- Extends a small shelf on the side of a robot's forearm forward, so that hirers can mount gear such as a valve block.
- Datum: the elbow axis for lengths along the forearm, and the arm's middle plane for distances outward.
- The shelf is a steel plate 6.35 thick with a flat top. Its front edge slants from 48 mm ahead at 223 mm out to 30 mm ahead at 320 mm out; its outer edge lies at 330.
- Load: 5 kg with its centre 200 mm ahead. Take three times the weight for hard braking.
- It must become one piece with the shelf. 400 a year.

A flat plate laid on the shelf is all this needs, because the load is small and hirers drill their own holes. It is laser-cut from 6.35 mm S235, the same thickness as the shelf, and welded to it. Zinc plating follows for both together.

The plate is 97 wide and runs from 6 mm ahead of the elbow axis to 246 on its inner edge and 266 on its outer. It laps the shelf by 24 to 42 mm, which gives the welds length on both plates.

At the shelf's edge, 3 × 49 N × 170 mm = 25 Nm bends a section of 652 mm³: 38 MPa. The front end is cut on a slant, and the corners have a radius of 3 mm.

The model, in CadQuery:

```python
"""Shelf arm."""

import cadquery as cq

DRESS_T = 6.35
SHELF_Z = -185

arm = (
    cq.Workplane("XY", origin=(0, 0, SHELF_Z))
    .polyline([(6, 223), (246, 223), (266, 320), (6, 320)])
    .close()
    .extrude(DRESS_T)
    .edges("|Z")
    .fillet(3)
)

result = arm
```
